One plate, 30,000 a year, must link the ports of two valves in a pipette controller to four hoses of 2.5 mm bore, carrying 8.3 mL/s at up to 0.3 bar. From the upper valve's axis at its button's flange, x forward, y up and z towards the plate, the valve block's face is at z 5.2; nose ports at (-17.4, 0) and (-24.4, -20.3) share one hose and vent ports at (-10.9, 0) and (-17.9, -20.3) another, both leaving upwards, while the pump's inlet port at (-22.5, 0) and outlet port at (-29.5, -20.3) each have a hose leaving downwards. Lands on the block, 2 mm wide and narrowing to 1.54 mm at z 6, follow each passage and widen to rounds of 5.8 mm at the nose and vent ports and 2.9 mm at the pump's, which narrow by the same 0.46 mm; the nose and vent ports hold rubber seals whose tops must be kept at z 6.1, and the housing leaves room up to z 13, or 11.7 over the plate's rear edge, where the grip rounds off.

Four separate passages have to cross a small area without leaking into each other. They are moulded as open channels in the plate's underside and closed by welding the plate to the valve block, so nothing is cross-drilled or plugged.

Each channel is 1.6 mm wide and 2.2 mm high, 3.5 mm² in all, where 8.3 mL/s moves at 2.4 m/s. Walls and roof are 1 mm thick. A 1.4 mm web ties the four runs into one piece.

Below the channels a recess fits over the block's lands. It is 1.6 mm wide where they are 2 mm, so 0.2 mm per side melts under ultrasound and seals all round each passage. The lands' narrower tops lead the plate on. The recess's ceiling at z 6.1 holds down the rubber seals.

The barbs have 3.2 mm crests, which stretch the 2.5 mm hoses. Glass-filled PBT keeps its size, and so keeps the squeeze on the seals.

The part in build123d (millimetres):

```python
"""Manifold."""

from itertools import pairwise
from build123d import *

BUTTON_STEP = (-7, -20.3)
VENT_X, SEAL_X, PORT_X, PORT_D = -10.9, -17.4, -22.5, 1.4  # ports to the vent, the nose and the pump
POCKET = (4.3, 2.1)
PLATE_Z, SEAL_TOP, DUCT_Z, DUCT_W, BARB_L = 5.2, 6.1, 7.5, 1.6, 6
VALVES = [(0, 0), BUTTON_STEP]
VENTS, SEALS, PORTS = ([(x + along, y) for x, y in VALVES] for along in (VENT_X, SEAL_X, PORT_X))
NOSE_RUN, VENT_RUN = ([lower, (lower[0], -11), upper, (upper[0], 5)] for upper, lower in (SEALS, VENTS))
CHANNELS = [NOSE_RUN, [PORTS[0], (-32.9, -18), (-32.9, -26.5)], [PORTS[1], (-28.7, -24), (-26.9, -26.5)], VENT_RUN]  # nose, suction, pressure, vent
BARBS = [Pos(*run[-1], DUCT_Z) * Rot(-90 * way, 0, 0) * Pos(0, 0, 2) for run, way in zip(CHANNELS, (1, -1, -1, 1))]


def turned(*profile, about=Axis.Z):
    """A profile of (radius, height) about Z, or of (length, radius) about X."""
    with BuildPart() as part:
        with BuildSketch(Plane.XZ if about == Axis.Z else Plane.XY):
            Polygon(*profile, align=None)
        revolve(axis=about)
    return part.part


def barb():
    """Crest 3.2 for a hose of 2.5 bore."""
    return turned((0, -0.5), (1.45, -0.5), (1.45, BARB_L - 3), (1.62, BARB_L - 3), (1.45, BARB_L - 0.7), (1.15, BARB_L), (0, BARB_L))


def barb_bore(depth):
    """From the tip to so far behind the root."""
    return turned((0, -depth), (0.52, -depth), (0.63, BARB_L), (0, BARB_L))


def channels(width):
    with BuildSketch() as outline:
        for run in CHANNELS:
            for a, b in pairwise(map(Vector, run)):
                SlotCenterPoint((a + b) / 2, b, width)
    return outline.sketch


def seams(grow):
    """The outline of the four channels with their ports."""
    with BuildSketch() as outline:
        add(channels(DUCT_W + 2 * grow))
        for places, d in ((SEALS + VENTS, POCKET[0]), (PORTS, PORT_D)):
            with Locations(*places):
                Circle(d / 2 + 0.55 + grow)
    return outline.sketch


with BuildPart() as manifold:
    with BuildSketch(Plane.XY.offset(PLATE_Z)):
        add(seams(1))
        with Locations(*[run[-1] for run in CHANNELS]):
            Rectangle(DUCT_W + 2, 4)
    extrude(amount=DUCT_Z + 1.8 - PLATE_Z)
    with BuildSketch(Plane.XY.offset(DUCT_Z)):
        Polygon(*VENT_RUN[:3], *CHANNELS[1], *CHANNELS[2][::-1], align=None)
    extrude(amount=0.7, both=True)
    with Locations(*BARBS):
        add(barb())
        add(barb_bore(2), mode=Mode.SUBTRACT)
    for outline, top in ((seams(0), SEAL_TOP), (channels(DUCT_W), DUCT_Z + 0.8)):
        with BuildSketch(Plane.XY.offset(PLATE_Z)):
            add(outline)
        extrude(amount=top - PLATE_Z, mode=Mode.SUBTRACT)

result = manifold.part
```
